- Connects the earth strips on both sides of a CEE 7/4 plug to the earth wire; one an outlet, 24,000 a year.
- Datum: outlet axis, z = 0 on the groove floor that carries the part, z toward the plug.
- Plug: 32 to 32.5 mm across its earth strips, entering from z = 20.7 and stopping at z = 3.2. Touch it near z = 16, with 5 N or more a side.
- Groove: 36.4 x 5.6 mm along x; the part above it starts at z = 1.2. A 3 mm screw passes on the axis.
- Pockets for the moving ends: 7.4 mm wide, x = 14 to 22 on both sides, roof at z = 19.4.
- Earth wire: latching receptacle for a 6.3 x 0.8 mm tab, pushed on from below. The way down is a slot 6.75 mm wide at x = 11, y = 2.8 to 6.2, through a floor that ends at z = -1.4.
- It must carry fault current until a 16 A breaker trips.

Spring and conductor in one piece suggests phosphor bronze, and the 0.8 mm tab sets the strip. It is stamped in a progressive die and nickel plated.

The part is a U, 4 mm wide, whose curled tips stand 29 mm apart, so a 32 mm plug moves each by 1.5 mm. The back bends as well as the legs: EI = 110,000 x 4 x 0.8³ / 12 = 18,800, and 18,800 x 1.5 / (15.5³/3 + 15.5² x 17.1) = 5.3 N. The pad doesn't stiffen the back, as the screw hole leaves it only 2 mm of metal, but the tab's root does. So does the part above: free, the back would bow by 5.3 x 15.5 x 17.1² / (2 x 18,800) = 0.64 mm, and it is stopped at 0.4 mm. Root and stop should bring the force nearer 7 N, to be measured. Strip of 0.6 mm would give only 0.42 of that, under the 5 N. At 9 N a leg's foot sees 9 x 15.5 / 0.43 = 325 MPa, which spring-hard bronze stands.

The 5.2 mm pad keeps 1 mm of metal each side of the screw hole, and the part above stops its bow at 0.4 mm. The tab is bent down beside the back, with a lead-in and a 1.7 mm latch hole.

The model, in OpenSCAD:

```openscad
// Earth spring. z = 0 is the middle of the strip's thickness, 0.4 mm above the groove floor.

$fn = 96;
eps = 0.01;

STRIP = 0.8;
STRIP_R = 1.6;
EARTH_W = 4;
EARTH_LEG = [[17.1, 0], [14.8, 16], [17, 19], [19.3, 17.6]];
PAD = 5.2;
PAD_HOLE = 3.2;
TAB_W = 6.35;
TAB_LEAD = 1;
DETENT_D = 1.7;
DETENT_AT = 4.5;
// the tab is bent down through the slot in the floor
TAIL_X = 11;
TAIL_L = 11;
TAIL_R = 2.4;
NECK = 0.8;
TAIL_Y = EARTH_W / 2 + NECK + TAIL_R + STRIP / 2;

root = TAIL_R + STRIP;

function reversed(v) = [for (i = [len(v) - 1 : -1 : 0]) v[i]];

// Unit normal to the left of the way from a to b.
function normal(a, b) = [a.y - b.y, b.x - a.x] / norm(b - a);

// Arc round the bend at p, between the normals n and m.
function bend_arc(p, n, m, t, r) =
    let (
        bend = sign(cross(n, m)) * (r + t / 2),
        centre = p + (n + m) * (bend / (1 + n * m)),
        start = atan2(n.y, n.x),
        turn = atan2(cross(n, m), n * m),
        steps = ceil($fn * abs(turn) / 360)
    )
    [for (i = [0 : steps])
        let (a = start + turn * i / steps)
        centre + (t / 2 - bend) * [cos(a), sin(a)]];

// Left side of the strip, from the first point to the last.
function side(path, t, r) =
    let (
        last = len(path) - 1,
        normals = [for (i = [0 : last - 1]) normal(path[i], path[i + 1])]
    )
    [
        path[0] + normals[0] * (t / 2),
        for (i = [1 : last - 1]) each bend_arc(path[i], normals[i - 1], normals[i], t, r),
        path[last] + normals[last - 1] * (t / 2)
    ];

// Bent strip seen on edge, from its centre line.
module section(points, t, r) {
    // up one side of the strip, then back along the other
    polygon(concat(side(points, t, r), side(reversed(points), t, r)));
}

// A tab's flat, from its tip at y = 0; the tip's edges are tumbled round instead of coined
module blade(length) {
    linear_extrude(STRIP, center = true)
        difference() {
            polygon([
                [-TAB_W / 2 + TAB_LEAD, 0],
                [TAB_W / 2 - TAB_LEAD, 0],
                [TAB_W / 2, TAB_LEAD],
                [TAB_W / 2, length],
                [-TAB_W / 2, length],
                [-TAB_W / 2, TAB_LEAD]
            ]);
            translate([0, DETENT_AT])
                circle(d = DETENT_D);
        }
}

// A U of strip, the middle of its back at the origin.
module clip(leg, width) {
    points = concat([for (p = reversed(leg)) [-p.x, p.y]], leg);
    rotate([90, 0, 0])
        linear_extrude(width, center = true)
            section(points, STRIP, STRIP_R);
}

module tail() {
    translate([TAIL_X, 0, 0])
        rotate([90, 0, 90])
            linear_extrude(TAB_W, center = true)
                section([[0, 0], [TAIL_Y, 0], [TAIL_Y, -root]], STRIP, TAIL_R);
}

module tab() {
    translate([TAIL_X, TAIL_Y, -TAIL_L])
        rotate([90, 0, 0])
            blade(TAIL_L - root + eps);
}

module spring() {
    difference() {
        union() {
            clip(EARTH_LEG, EARTH_W);
            tail();
            tab();
            cube([PAD, PAD, STRIP], center = true);
        }
        cylinder(d = PAD_HOLE, h = 2 * STRIP, center = true);
    }
}

spring();
```
